Design the front board of a shallow bedside drawer, for 200 stands a year. Heights are from the rail under the drawer, widths from the middle of the opening.

- The opening is 366 mm wide and 83 high, between two posts, the rail and the top board. The front closes it flush, with an even gap.
- The drawer's sides are 12 thick. They stand from 0.5 to 63.5, with their outer faces 181.5 from the middle, and end against the front.
- The bottom is 6 mm plywood with its underside at 7.75. It reaches 4.5 into the front.
- A wooden knob sits in the centre of the face. It has a pilot hole 23 deep for a 3.5 mm screw.
- The drawer carries 3 kg and is sometimes pulled hard against its stop. The front must not come off.
- Humidity ranges from 30 to 70%.
- Red-brown hardwood is wanted, and neither joints nor metal may show from the front.

Every pull tries to tear the front off the sides, so the joint should hold by shape as well as by glue. Half-blind dovetails do this and stay hidden.

The board is acacia, 363 x 80 x 18 mm, with the grain along its length. That leaves 1.5 mm all round, and swelling of about 1% takes only 0.8 of the height.

Each end has three sockets at a pitch of 21, routed 10 deep from the inner face, so 8 mm of wood covers them. They widen from 9.2 at the mouth to 12, and keep the cutter's round end.

The groove for the bottom is 6.5 wide and 5 deep. It runs straight through from end to end, which is simple to cut, because it opens into the lowest sockets and the sides' tails hide it.

A 4 mm hole in the centre, countersunk inside, takes a 3.5 x 40 screw that reaches 22 into the knob. Stain and satin lacquer finish it.

The model, in CadQuery:

```python
"""Drawer front."""

import cadquery as cq

WIDTH = 450
HEIGHT = 710
TOP_T = 15
POST, LEG = 42, 278
RAIL_H = 36
MID_RAIL_H = 42
OPENING_H = 256
RAIL_T = 18
PLAY = 0.5
THIN_PLY = 6
DRAWER_GAP = 1.5
SIDE_T = 12
SIDE_H = 63
TAILS, TAIL_PITCH, TAIL_D, TAIL_L, TAIL_ANGLE = 3, 21, 12, 10, 8  # half-blind dovetails
BOTTOM_SEAT = 5
GLIDE_T = 0.5
HEAD_D = 7
CLEAR_D = 4
IN_X = WIDTH / 2 - POST
SILL, CASE_TOP = LEG + RAIL_H, HEIGHT - TOP_T
LINTEL = SILL + OPENING_H
DRAWER_Z = LINTEL + MID_RAIL_H
DRAWER_W, DRAWER_H = 2 * (IN_X - DRAWER_GAP), CASE_TOP - DRAWER_Z
SIDE_Z, BOTTOM_GROOVE = GLIDE_T + SIDE_H / 2, THIN_PLY + PLAY
TAIL_Z = SIDE_Z - (TAILS - 1) * TAIL_PITCH / 2  # the lowest tail hides the bottom's groove

FRONT_HOLES = [(DRAWER_H / 2, 0)]  # (z, x)


def dovetails(width):
    """Rows of machine-cut tails, centred on both ends of the drawer front, that flare from y = 0 toward -y."""
    return (
        cq.Workplane("ZX", origin=(0, -TAIL_L, SIDE_Z))
        .rarray(TAIL_PITCH, DRAWER_W, TAILS, 2)
        .slot2D(SIDE_T + width, width, 90)
        .extrude(TAIL_L, taper=TAIL_ANGLE)
    )


def drawer_end(thickness, bottom, height):
    """Front or back of the drawer, with its inner face at y = 0."""
    groove = cq.Workplane("XY", origin=(0, -BOTTOM_SEAT / 2, TAIL_Z)).box(
        DRAWER_W, BOTTOM_SEAT, BOTTOM_GROOVE
    )
    return (
        cq.Workplane("XY", origin=(0, -thickness / 2, bottom))
        .box(DRAWER_W, thickness, height, centered=(True, True, False))
        .cut(dovetails(TAIL_D))
        .cut(groove)
    )


board = drawer_end(RAIL_T, DRAWER_GAP, DRAWER_H - 2 * DRAWER_GAP)
front = (
    board.copyWorkplane(cq.Workplane("ZX"))
    .pushPoints(FRONT_HOLES)
    .cskHole(CLEAR_D, HEAD_D, 90)
)

result = front
```
